Please design the deck that closes the arm joint of a small racing quadcopter and carries its electronics. Datum: aircraft centre, x left, y to the tail.

Four arms lie against the underside. M3 screws come up through them at (±8.02, ±6.78) and (±15.25, ±15.25). They must tighten from below with nothing held on top. At full thrust an arm pushes up with about 150 N at the outer screw and pulls down with 135 N at the inner one.

A circuit board lies 2.5 mm above the deck. Nothing at the inner screws may stand over 0.75 mm proud. Standoffs, 5 mm across with M3 threads, stand at (±10, 30) and (±10, 76.8), screwed from below. A video transmitter, 25.5 mm square, sits at y = 55 on four M2 screws in a 20 mm square, and its underside needs air. Outdoor use, with crashes. 3,000 a year.

The deck is flat with many holes, so I rout it from 2 mm woven carbon laminate. The maker has to buy it in: the nearest sheet he has is phenolic laminate.

The eight arm-joint screws need captive threads. Their holes are 4.1 mm, for press nuts with a 4.2 mm shank. A nut head is 1.5 mm high, too tall under the board at the inner four, so those sit in counterbores 6.6 mm across and 1 mm deep and stand 0.5 mm proud. The price is only 1 mm of sheet under them.

The plate is 43 mm wide round the outer screws, to put material outside each hole, and 28 to 32 mm wide along the tail. A diamond window, 16 x 20 mm before its corners are rounded, lets air reach the transmitter between its four screws. Standoff holes are 3.2 mm and transmitter holes 2.2 mm.

Phenolic does not hold the full arm load at this thickness. On a line across the deck through two inner screws, two arms bend it with 2 x 150 N x 8.5 mm = 2,550 N mm. The deck is 37.8 mm wide there, and the two counterbores leave 24.6 mm at full thickness: 24.6 x 2² / 6 = 16.4 mm³, so about 155 MPa. Phenolic laminate breaks at some 100 to 135 MPa in bending, and crashes add to the load. Woven carbon laminate is good for 400 MPa or more along its fibres, about 2.6 times the stress at full thrust, so the deck is cut with the fibres running along and across it. Carbon conducts: the board stays 2.5 mm above it, and the routed edges are sanded smooth so that they don't cut a wire's insulation.

The model, in FreeCAD:

```python
"""Middle plate."""

import FreeCAD as App
import Part
from FreeCAD import Vector
from math import atan2, cos, degrees, radians, sin, tan

MOTOR_X, MOTOR_Y = 87.5, 74
ARM_ANGLE = degrees(atan2(MOTOR_Y, MOTOR_X))
CORNERS = [(1, -1), (-1, -1), (-1, 1), (1, 1)]  # front left, front right, rear right, rear left
STACK = 30.5  # standard flight stack square, M3
CLEAR_M3 = 3.2
CLEAR_M2 = 2.2
PLATE_T = 2  # woven carbon laminate, fibres along x and y
ARM_SCREW = 10.5
WAIST_POST = (10, 30)
TAIL_POST = (10, 76.8)
LOBE = STACK / 2 + 6.25
WAIST = 17.5
FLANK = [(LOBE, -10, 5), (WAIST, -5, 5), (WAIST, 5, 5), (LOBE, 10, 5)]
MIDDLE_EDGE = [(5, -WAIST, 5), (10, -LOBE, 5), (LOBE, -LOBE, 6.2), *FLANK, (LOBE, LOBE, 4.4), (15, LOBE, 2), (14.8, 39, 6),
               (16.3, 43, 4), (14.6, 48, 6), (14.6, 60, 6), (16.3, 65, 4), (14.8, 69, 6), (14, 81, 4), (6, 81, 2), (4, 78.5, 2)]
DIAMOND = (16, 20)  # air window under the video transmitter
NUT_SHANK = 4.2
NUT_PRESS = 0.1
NUT_SEAT_D, NUT_SINK = 6.6, 1  # the arm screws' nuts are sunk, clear of the speed controller's tracks
VTX_Y = 55
VTX_HOLES = 20


def on_arm(corner, along, across=0.0, z=0.0):
    """A point on an arm; across counts toward the nose or tail."""
    a = radians(ARM_ANGLE)
    return [corner[0] * (along * cos(a) - across * sin(a)), corner[1] * (along * sin(a) + across * cos(a)), z]


def pair(*points):
    return [(side * x, y) for x, y in points for side in (1, -1)]


def square(side, y=0.0):
    return [(sx * side / 2, y + sy * side / 2) for sx, sy in CORNERS]


ARM_SCREWS = [tuple(on_arm(c, ARM_SCREW)[:2]) for c in CORNERS]
STACK_SCREWS = square(STACK)
SHORT_POSTS = pair(WAIST_POST, TAIL_POST)
VTX_SCREWS = square(VTX_HOLES, VTX_Y)


def rounded(corners):
    """A polygon of (x, y, radius) corners."""
    points = [Vector(x, y, 0) for x, y, r in corners]
    arcs = []
    for i, (x, y, r) in enumerate(corners):
        p = points[i]
        u = (points[i - 1] - p).normalize()
        v = (points[(i + 1) % len(points)] - p).normalize()
        half = u.getAngle(v) / 2
        setback = r / tan(half)
        middle = p + (u + v).normalize() * (r / sin(half) - r)
        arcs.append((p + u * setback, middle, p + v * setback))
    edges = []
    for i, (start, middle, end) in enumerate(arcs):
        edges.append(Part.Arc(start, middle, end).toShape())
        edges.append(Part.LineSegment(end, arcs[(i + 1) % len(arcs)][0]).toShape())
    return Part.Face(Part.Wire(edges))


def both_sides(half):
    return rounded(half + [(-x, y, r) for x, y, r in reversed(half)])


def diamond(y):
    w, h = DIAMOND[0] / 2, DIAMOND[1] / 2
    return rounded([(w, y, 2), (0, y + h, 2), (-w, y, 2), (0, y - h, 2)])


def holes(points, radius):
    return [Part.makeCylinder(radius, PLATE_T + 2, Vector(x, y, -1)) for x, y in points]


plate = both_sides(MIDDLE_EDGE).extrude(Vector(0, 0, PLATE_T))
plate = plate.cut(diamond(VTX_Y).extrude(Vector(0, 0, PLATE_T)))
cutters = holes(ARM_SCREWS + STACK_SCREWS, (NUT_SHANK - NUT_PRESS) / 2)
cutters += [Part.makeCylinder(NUT_SEAT_D / 2, NUT_SINK, Vector(x, y, PLATE_T - NUT_SINK)) for x, y in ARM_SCREWS]
cutters += holes(SHORT_POSTS, CLEAR_M3 / 2)
cutters += holes(VTX_SCREWS, CLEAR_M2 / 2)
for cutter in cutters:
    plate = plate.cut(cutter)

result = plate
Part.show(result)
```
